Design the front shell of a picking robot's mast. Heights are from the floor; distances are ahead of the robot's middle (mm). The shell runs from the base's top at 299 to a height of 1,500 and meets the rear shell on a plane 212 ahead. At its foot it must flow into the base's outline, a radius of 306 with a flat at 291. Inside stand a 40 mm square post, centred 230 ahead and reaching up to 1,400, and its brackets, 132 wide and 281 ahead, up to a height of 365. Three ribs hold the shell at 540, 900 and 1,262. A camera looks out at a height of 413 through a bezel of 96 x 30 with round ends. Stay within a radius of 320, so that the robot can turn in aisles. People lean on it and wipe it down. Fifty a year.

One piece 1.2 m tall, 50 times a year, points to vacuum forming in ABS; an injection mould of that size could never pay. The wall is drawn at 3 mm, but the sheet must start at 5 mm, because forming thins it. At a height of 1,200 the shell is 172 mm wide at the seam and about 320 mm round the outside, so 5 mm sheet comes out at about 2.7 mm there, and thicker lower down; 3 mm sheet would be left with 1.6 mm.

Everything must draw forward off one mould, so the sides lean by 4 degrees and the corners are rounded with up to 22 mm. The face is crowned across its width, because a flat 3 mm sheet would drum and give between the ribs. Seen from the side it bows out by 18 mm and sweeps back towards the top.

The lowest 150 mm or so flare out into the base's outline, about 440 mm wide at the seam. The brackets don't need it: they are 132 mm wide, and the shell would be 312 mm wide there without the flare. Above, the shell narrows from 314 mm wide at the camera to 102 mm at the top, where the post has already ended.

The camera's window is routed after forming, 0.15 mm larger than the bezel, which is bonded in. The face has no screw holes, as the ribs are bonded behind it.

The model, in FreeCAD:

```python
"""Mast front."""

import math
import FreeCAD as App
import Part
from FreeCAD import Vector

WALL = 3
SEAM = 0.5  # shadow gap between two covers
GLUE = 0.15  # bond line
WAIST_TOP = 299
WAIST_R = 306
WAIST_FLAT = 291
FLAT_RADIUS = 15
MAST_TOP, MAST_SEAM, MAST_EDGE, MAST_DRAFT = 1500, -212, 8, 4
MAST_ROWS = [(280, 156, -291, -186), (420, 157, -290, -186), (500, 156, -293, -186), (600, 148, -297, -186), (800, 128, -304, -186),
             (1000, 107, -308, -186), (1100, 97, -308, -186), (1200, 86, -304, -186), (1300, 75, -294, -186), (1400, 63, -275, -186),
             (1500, 51, -247, -186), (1540, 46, -234, -186)]
MAST_CORNER, MAST_CROWN = 22, 0.1
FOOT_FLARE = [(280, 1), (306, 1), (319, 0.96), (332, 0.78), (346, 0.53), (362, 0.31), (382, 0.14), (410, 0.03), (450, 0)]  # height, share of the base's outline
MAST_LEVELS = [280, 289, 298, 306, 313, 320, 327, 335, 344, 354, 366, 380, 396, 414, 435, 460, 490, 525, 565, 610, 660, 720,
               785, 855, 925, 995, 1065, 1135, 1200, 1260, 1315, 1365, 1410, 1455, 1500, 1540]
CAMERA_Z = 413
BEZEL = (96, 30)
SPINE = 40
SPINE_Y = -230
SPINE_FRONT = SPINE_Y - SPINE / 2


def tan(degrees):
    return math.tan(math.radians(degrees))


def across(half):
    """A curve's points from right to left, out of those from the middle to the left."""
    return [Vector(-p.x, p.y, p.z) for p in half[:0:-1]] + list(half)


def between(rows, at):
    """The row at a height, on a smooth curve through the rows that never overshoots them."""
    k = max(i for i, row in enumerate(rows[:-1]) if row[0] <= at)
    step = rows[k + 1][0] - rows[k][0]
    t, values = (at - rows[k][0]) / step, []
    for i in range(1, len(rows[0])):
        rates = [(b[i] - a[i]) / (b[0] - a[0]) for a, b in zip(rows, rows[1:])]
        slopes = [rates[0], *(2 * p * q / (p + q) if p * q > 0 else 0 for p, q in zip(rates, rates[1:])), rates[-1]]
        values.append((1 - t) ** 2 * ((1 + 2 * t) * rows[k][i] + t * step * slopes[k]) + t * t * ((3 - 2 * t) * rows[k + 1][i] + (t - 1) * step * slopes[k + 1]))
    return values


def line(start, end):
    return Part.LineSegment(start, end).toShape()


def arc(centre, start, end):
    """The short arc about a centre."""
    middle = centre + ((start + end) * 0.5 - centre).normalize() * (start - centre).Length
    return Part.Arc(start, middle, end).toShape()


def spaced(edges, z, count=24):
    """Even points along half of a section, made of lines and arcs."""
    total, points = sum(edge.Length for edge in edges), []
    for k in range(count + 1):
        at = total * k / count
        for edge in edges:
            if at <= edge.Length or edge is edges[-1]:
                break
            at -= edge.Length
        first, last = edge.ParameterRange
        points.append(edge.valueAt(first + (last - first) * at / edge.Length) + Vector(0, 0, z))
    return points


def foot_outline():
    """Half of the base's outline, from the front to the mast's seam."""
    end = math.sqrt(WAIST_R**2 - MAST_SEAM**2)
    radius = 10 * FLAT_RADIUS
    centre = Vector(math.sqrt((WAIST_R - radius) ** 2 - (WAIST_FLAT - radius) ** 2), radius - WAIST_FLAT, 0)
    flat_end = Vector(centre.x, -WAIST_FLAT, 0)
    round_start = centre * (WAIST_R / (WAIST_R - radius))
    return [line(Vector(0, -WAIST_FLAT, 0), flat_end),
            arc(centre, flat_end, round_start),
            arc(Vector(0, 0, 0), round_start, Vector(end, MAST_SEAM, 0))]


def flare(z):
    return between(FOOT_FLARE, min(z, FOOT_FLARE[-1][0]))[0]


def front_section(z):
    """Half of the mast's front: a crowned face, a round corner and a drafted side, flaring into the base's outline at the foot."""
    half, front, _ = between(MAST_ROWS, z)
    depth = MAST_SEAM - front
    corner = Vector(half - depth * tan(MAST_DRAFT), front + MAST_CROWN * half, 0)
    end = Vector(half, MAST_SEAM, 0)
    rise = corner.y - front
    crown = (corner.x**2 + rise**2) / (2 * rise)  # radius of the crowned face
    crown_centre = Vector(0, front + crown, 0)

    # the round corner touches the crowned face and the side
    radius = min(MAST_CORNER, 0.45 * depth)
    side = (end - corner).normalize()
    inner = corner + Vector(-side.y, side.x, 0) * radius
    offset = inner - crown_centre
    along = offset.dot(side)
    shift = -along - math.sqrt(along**2 - offset.dot(offset) + (crown - radius) ** 2)
    centre = inner + side * shift
    face_end = crown_centre + (centre - crown_centre) * (crown / (crown - radius))
    side_start = corner + side * shift
    edges = [arc(crown_centre, Vector(0, front, 0), face_end),
             arc(centre, face_end, side_start),
             line(side_start, end)]
    return [p + (q - p) * flare(z) for p, q in zip(spaced(edges, z), spaced(foot_outline(), z))]


def mast_body(section, inset=0):
    """The front or the back of the mast, lofted to a little past the seam; with an inset, the room inside it."""
    way, wires = 1 if section is front_section else -1, []
    for z in MAST_LEVELS:
        rows = [section(level) for level in (max(z - 2, MAST_LEVELS[0]), z, min(z + 2, MAST_LEVELS[-1]))]
        below, row, above = ([*r, *(r[-1] + (r[-1] - r[-2]) * k for k in range(1, 6))] for r in rows)
        along = [Vector(1, 0, 0), *(b - a for a, b in zip(row, row[2:])), row[-1] - row[-2]]
        points = [p - t.cross(b - a).normalize() * (way * inset) for p, t, a, b in zip(row, along, below, above)]
        points = across([Vector(p.x, p.y, z if z in (MAST_LEVELS[0], MAST_LEVELS[-1]) else p.z) for p in points])
        curve = Part.BSplineCurve()
        curve.interpolate(Points=points, Parameters=[float(k) for k in range(len(points))])
        wires.append(Part.Wire([curve.toShape(), line(points[-1], points[0])]))
    body = Part.makeLoft(wires, True, False, False, 8)
    above_top = Part.makeBox(800, 800, 200, Vector(-400, -400, 0))
    above_top.rotate(Vector(0, 0, 0), Vector(1, 0, 0), way * MAST_DRAFT)
    above_top.translate(Vector(0, MAST_SEAM, MAST_TOP - inset))
    body = body.cut(above_top)
    top = max(body.Faces, key=lambda f: f.CenterOfMass.z)
    return body.makeFillet(MAST_EDGE - inset, [max(top.Edges, key=lambda e: e.Length)])


def slab(low, high, y0=-400, y1=400):
    """The room between two heights and two stations, to trim a cover to."""
    return Part.makeBox(800, y1 - y0, high - low, Vector(-400, y0, low))


def camera_window():
    radius = (BEZEL[1] + GLUE) / 2
    x = (BEZEL[0] + GLUE) / 2 - radius

    def at(px, pz):
        return Vector(px, SPINE_FRONT, CAMERA_Z + pz)

    return Part.Face(Part.Wire([
        line(at(-x, -radius), at(x, -radius)),
        Part.Arc(at(x, -radius), at(x + radius, 0), at(x, radius)).toShape(),
        line(at(x, radius), at(-x, radius)),
        Part.Arc(at(-x, radius), at(-x - radius, 0), at(-x, -radius)).toShape(),
    ]))


mast = mast_body(front_section)
mast = mast.common(slab(WAIST_TOP + SEAM, MAST_TOP + 10, y1=MAST_SEAM))
mast = mast.cut(mast_body(front_section, WALL))
mast = mast.cut(camera_window().extrude(Vector(0, -2 * SPINE, 0)))

result = mast
Part.show(result)
```
